Behind the socket of a prosthetic hand, a rubber bellows brings the cable harness up from the wristband. This part fixes the bellows to the socket and covers the connector there. Datum: the socket's flat pad, its lower rim (z 0) and its middle (x 0).

- Bellows: ends at z -7, 37.8 × 10.4 mm outside, centred 4.8 off the pad. Its mouth is 32 × 6.4 and 4.2 deep, with an undercut of 0.6. It is also bonded on with rubber adhesive.
- Connector: 10.2 wide, z 6 to 13.6, up to 2.5 off the pad. Its plug, 3 thick, must pass through from the bellows. Above it the cables enter the socket by a window 11 wide, z 13.6 to 20.1.
- Harness: a cable tie round it needs something to catch on, so that no pull reaches the connector.
- M2.5 threads in the pad at x ±13.5, z 8.6.
- The bent wrist touches the lower edge, and the bellows then pulls with up to 20 N.
- At most 12 mm off the pad. Sweat and sunlight. 300 a year.

Cavity, barbed end and cable way would need slides in a mould. At 300 a year the anchor is printed instead, in ASA, which stands sunlight.

The bellows is pushed over a spigot of 32 × 6.4 mm. Its 0.6 mm barb sits 3.1 from the root and snaps into the undercut. The body is as wide as the bellows, so the outside runs on almost without a step, but for a groove 1 mm deep at the front, where the lower edge is rounded.

A duct of 16 × 3.8 lets the 10.2 × 3 plug through. Above it the cavity widens, and a shelf 2.3 mm below the socket's rim catches the tie's head. A pull on the harness ends there.

Two screws pass through 5 mm of plastic under their heads, which are sunk in 5.2 mm holes. That is ample for 20 N. The back falls from 9.8 mm off the pad at the bellows to 2 at the top, where sleeves would catch. For the wrist the front is hollowed by 0.5 mm below the socket's rim, but the hollow stops at least 1.4 short of the lower edge and the two side edges. Left square, these would press into the bent wrist, so below the rim they are rounded to 1 mm. The hollow begins 0.4 above the lower rounding, as the two would otherwise meet in a ridge. In front of the spigot, 0.6 mm of the end face is left for the bellows to butt on.

The model, in build123d:

```python
"""Link anchor. Here the socket's pad lies at y = 21.2 and its lower rim at z = 147.4; y runs away from the pad."""

from build123d import *

ADD, CUT, KEEP = Mode.ADD, Mode.SUBTRACT, Mode.INTERSECT
RIM = 147.4
BAND_FRONT, BAND_BACK = 21, 31
BAND_Y = (BAND_FRONT + BAND_BACK) / 2
LINK_W = 37.8
LINK_TO = 140.4
SPIGOT_W, SPIGOT_T, SPIGOT_L, BARB = 32, 6.4, 4.2, 0.6
DUCT_W = 16
DUCT_T = 3.8
WRIST_Z = (153.5, 157, 161)
EXIT_Z = (161, 167.5)
TIE_Z = (82.1, 146.4)
ANCHOR_TOP, ANCHOR_SCREW = 169, (13.5, 156)
EDGE_R = 1  # of the edges that the bent wrist touches


def rod(d, start, end, mode=ADD, end_d=None):
    """A cylinder, or a cone that ends at end_d."""
    way = Vector(end) - Vector(start)
    with Locations(Plane(Vector(start) + way / 2, z_dir=way).location):
        Cylinder(d / 2, way.length, mode=mode) if end_d is None else Cone(d / 2, end_d / 2, way.length, mode=mode)


def outline(plane, points):
    """A polygon; a point's third number rounds that corner."""
    with BuildSketch(plane) as sketch:
        with BuildLine():
            Polyline(*[p[:2] for p in points], close=True)
        make_face()
        for x, y, r in (p for p in points if len(p) == 3):
            fillet(sketch.vertices().sort_by_distance((x, y, 0))[0], r)
    return sketch.sketch


def panel(plane, x0, x1, y0, y1, r, r1=None):
    """A rectangle with round corners: r at y0, r1 at y1."""
    r1 = r if r1 is None else r1
    return outline(plane, [(x, y, k) if k else (x, y) for x, y, k in ((x0, y0, r), (x1, y0, r), (x1, y1, r1), (x0, y1, r1))])


def level(z):
    return Plane.XY.offset(z)


def facing(y):
    """The x-z plane at y; it looks toward the palm side."""
    return Plane.XZ.offset(-y)


def oblong(z, w, t, r):
    return panel(level(z), -w / 2, w / 2, BAND_Y - t / 2, BAND_Y + t / 2, r)


def spigot(z, way, mode=ADD):
    """The barbed end that the bellows is pushed over."""
    steps = ((0, 0), (2.9, 0), (3.1, BARB), (SPIGOT_L, -0.25))
    loft([oblong(z + way * h, SPIGOT_W + 2 * g, SPIGOT_T + 2 * g, 2 + g) for h, g in steps], ruled=True, mode=mode)


def duct(z0, z1, mode=CUT):
    extrude(oblong(z0, DUCT_W, DUCT_T, 1), z1 - z0, dir=(0, 0, 1), mode=mode)


front, half, (x, z) = BAND_FRONT + 0.2, LINK_W / 2, ANCHOR_SCREW
with BuildPart() as anchor:
    extrude(panel(facing(BAND_BACK), -half, half, LINK_TO, RIM, 0), BAND_BACK - front, dir=(0, -1, 0))
    fillet(anchor.faces().sort_by(Axis.Y)[0].edges().sort_by(Axis.Z)[:-1], EDGE_R)  # lower edge and side edges, up to the socket's rim
    extrude(panel(facing(BAND_BACK), -half, half, RIM, ANCHOR_TOP, 0, 8), BAND_BACK - front, dir=(0, -1, 0))
    taper = ((LINK_TO, BAND_BACK - 0.05, 3), (z, BAND_BACK - 1, 4), (ANCHOR_TOP, front + 2, 2.5))
    loft([panel(level(h), -half - 0.05, half + 0.05, front - 1, back, 0, r) for h, back, r in taper], ruled=True, mode=KEEP)
    spigot(LINK_TO, -1)
    duct(LINK_TO - SPIGOT_L, RIM)
    shelf, back = TIE_Z[1] - 1.3, BAND_Y + DUCT_T / 2  # the tie's head bears on this shelf
    room = [(front, RIM + 1), (front + 1.2, RIM + 1), (front + 1.2, shelf), (back, shelf), (back, z), (front + 3.4, WRIST_Z[2] + 2), (front, EXIT_Z[1])]
    extrude(outline(Plane.YZ, room), DUCT_W / 2, both=True, mode=CUT)
    relief = ((front, half - 1.4, LINK_TO + EDGE_R + 0.4), (front + 0.5, half - 2.6, LINK_TO + EDGE_R + 2.4))  # for the wrist; clear of the rounded edges
    loft([outline(facing(y), [(-w, RIM), (-w + 1.2, low), (w - 1.2, low), (w, RIM)]) for y, w, low in relief], mode=CUT)
    for s in (-1, 1):
        rod(2.8, (s * x, front, z), (s * x, BAND_BACK, z), CUT)
        rod(5.2, (s * x, front + 5, z), (s * x, BAND_BACK, z), CUT)

result = anchor.part
```
